Please design the cap that closes the right end of our robot's hollow beam. The beam's end is 80 deep (y, from its front) and 90 high (z, from its underside), its upper corners bevelled by 3 and its lower ones by 1.5, with M4 screw ports at y 5.5 and 74.5, z 5.5 and 84.5.

Inside, a 4 kg carriage can run into the cap at 400 mm/s. A rubber buffer stops it: 15 across, 10 high, M4 x 6 stud, axis at y 56, z 72.5. It must stand 5.5 proud of the beam's end and passes on about 330 N. A Hall switch of 14 x 8 x 4, long side along y, lies flush at y 35, z 72.5; its M3 screw is at y 31.8. Its lead and a 2 mm motor lead have to get round the end of a deck at z 29.5 to 31.5, at y 8 to 36, and need 8 mm beyond the beam's end. The cap may add 16 mm to the beam. Indoors; 400 a year.

The cap is an end stop, a switch mount and a cable passage in one, so I mill it from 6061 flat bar, then tumble and powder coat it. The outline follows the beam, 80 x 90.

The buffer sets the thickness. Its seat is 4.5 deep, which leaves 5.5 of the 10 mm rubber proud. Below it come 7.1 of M4 thread and the drill's run-out, to 12.8 in all. At 14 thick the outer face stays closed, with 1.2 of wall, if the hole ends flat as drawn. The point of a common 118-degree drill would go 1.0 deeper and leave only 0.2, so the hole must be finished with a flat-bottomed drill.

A pocket of 38 x 42, 10 deep, lets the leads pass the deck with room for their bends and leaves a 4 mm wall. The switch sinks into a pocket 4 deep, and a groove 6.6 wide takes its lead from there to the large pocket. The four M4 heads lie in counterbores 4 deep, flush with the outside. The outer edges have a 1 mm chamfer, since hands meet them.

The model, in CadQuery:

```python
"""Right cap."""

import cadquery as cq

PITCH = {2: 0.4, 2.5: 0.45, 3: 0.5, 4: 0.7, 5: 0.8, 8: 1.25, 10: 1.5, 12: 1.5}
CORE = {2: 1.6, 2.5: 2.05, 3: 2.5, 4: 3.3, 5: 4.2, 8: 6.8, 10: 8.5, 12: 10.5}  # tap drills
CLEAR = {2: 2.4, 2.5: 2.9, 3: 3.4, 4: 4.5, 5: 5.5}
SPOT = {2: 4.2, 2.5: 4.9, 3: 6.1, 4: 7.6, 5: 9.2}  # counterbores
PORT_IN = 5.5
BEAM_D = 80
BEAM_H = 90
BEAM_BEVEL, BEAM_EDGE = 3, 1.5
END_CAP_T = 14
BEAM_PORTS = [(y, z) for y in (PORT_IN, BEAM_D - PORT_IN) for z in (PORT_IN, BEAM_H - PORT_IN)]
CAP_POCKET_Y, CAP_POCKET_Z, CAP_POCKET_DEEP = (4, 42), (17, 59), 10  # the cables pass the deck here
LEAD_GROOVE_W = 6.6
SENSOR_L = 14
SENSOR_W = 8
SENSOR_T = 4
SENSOR_HOLE = 3.2
BUFFER_STUD = 6
BUFFER_SEAT_D = 16
X_SENSOR_AT, X_LEAD_Y = (35, 72.5), 36
X_BUFFER_AT, X_BUFFER_SEAT = (56, 72.5), 4.5


def bore(point, d, depth):
    return cq.Workplane("YZ", origin=point).circle(d / 2).extrude(depth)


def tap(point, d, depth):
    """A blind thread, with the tap drill's hole under it."""
    return bore(point, d, depth).union(bore(point, CORE[d], depth + 1.7 * PITCH[d]))


def bevelled(x, y, top, bottom):
    """A rectangle with its upper and lower corners bevelled."""
    (x0, x1), (y0, y1) = x, y
    return [(x0 + bottom, y0), (x1 - bottom, y0), (x1, y0 + bottom), (x1, y1 - top), (x1 - top, y1), (x0 + top, y1), (x0, y1 - top), (x0, y0 + bottom)]


def rounded_pocket(point, size, r, depth):
    return cq.Workplane("YZ", origin=point).rect(*size).extrude(depth).edges("|X").fillet(r)


def sensor_seat(y, z):
    """A pocket that sinks a Hall switch, with its screw's thread."""
    pocket = rounded_pocket((0, y, z), (SENSOR_L + 3, SENSOR_W + 3), 3.5, SENSOR_T)
    return pocket.union(tap((SENSOR_T, y - SENSOR_HOLE, z), 3, 5))


def buffer_seat(y, z, sink):
    return bore((0, y, z), BUFFER_SEAT_D, sink).union(tap((0, y, z), 4, sink + BUFFER_STUD + 1.1))


cap = (
    cq.Workplane("YZ")
    .polyline(bevelled((0, BEAM_D), (0, BEAM_H), BEAM_BEVEL, BEAM_EDGE))
    .close()
    .extrude(END_CAP_T)
    .faces(">X")
    .edges()
    .chamfer(1)
)
cap = cap.cut(
    rounded_pocket(
        (0, sum(CAP_POCKET_Y) / 2, sum(CAP_POCKET_Z) / 2),
        [b - a for a, b in (CAP_POCKET_Y, CAP_POCKET_Z)],
        3.5,
        CAP_POCKET_DEEP,
    )
)
cap = (
    cap.copyWorkplane(cq.Workplane("YZ", origin=(END_CAP_T, 0, 0)))
    .pushPoints(BEAM_PORTS)
    .cboreHole(CLEAR[4], SPOT[4], 4)
)
cap = cap.cut(buffer_seat(*X_BUFFER_AT, X_BUFFER_SEAT))
cap = cap.cut(sensor_seat(*X_SENSOR_AT))
cap = cap.cut(rounded_pocket((0, X_LEAD_Y, 63), (LEAD_GROOVE_W, 18), 3.2, SENSOR_T))  # way of the switch's lead

result = cap
```
